Safety valves, pressure sensors, a pressure switch and a temperature probe screw into an autoclave's two pressure vessels. Each needs a threaded seat welded to a wall too thin to tap.
- One seat must suit both vessels: the chamber, 406 mm outside with 18.2 mm holes, and the steam generator, 114.3 mm outside with 18.1 mm holes. Both walls are 3 mm thick.
- The units have G1/4 male threads 10 mm long. They seal with a washer on the seat's outer face, under bodies 19 to 22 mm across.
- Nothing may stick out into the vessel.
- Pressure is up to 2.7 bar at 141 °C, which pushes a unit out with 0.27 × π × 6.6² = 37 N. Tightening loads the seat more than that.
- Salty condensate can reach it.
- Six go in each machine, so 1,800 a year.

Turned from 316L bar, the boss welds to the 316L vessels and resists the same salt.

An 18 mm spigot drops into the hole and centres the boss for welding. It is 3 mm long, as thick as the wall, so it ends level with the inside. On the curved walls its edge stays slightly back, by 0.2 mm in the chamber and 0.8 mm in the generator, and never protrudes.

The body is 22 mm across. Its shoulder rests on the outside of the wall, where the weld runs round it. The flat shoulder leaves up to 1.1 mm of gap on the small generator tube, which the weld fills, so one boss serves both vessels.

The G1/4 thread is 14 mm deep for 10 mm of male thread, so a unit seats on its washer before it runs out of thread. The wall round it is 4.4 mm. Below, the bore stays at 11.8 mm, the tapping drill for G1/4, and runs right through. The tap is 13.16 mm across and still cuts there, but its tapered lead has 11 mm to run on into, so the 14 mm can be threaded in full.

CAD program (CadQuery, mm):

```python
"""Boss."""

import cadquery as cq

G14 = (13.16, 1.337)
WALL = 3
BOSS_H = 22

points = [(5.9, -WALL), (9, -WALL), (9, 0), (11, 0), (11, BOSS_H), (G14[0] / 2, BOSS_H), (G14[0] / 2, 8), (5.9, 8)]

result = cq.Workplane("XZ").polyline(points).close().revolve(360, (0, 0, 0), (0, 1, 0))
```
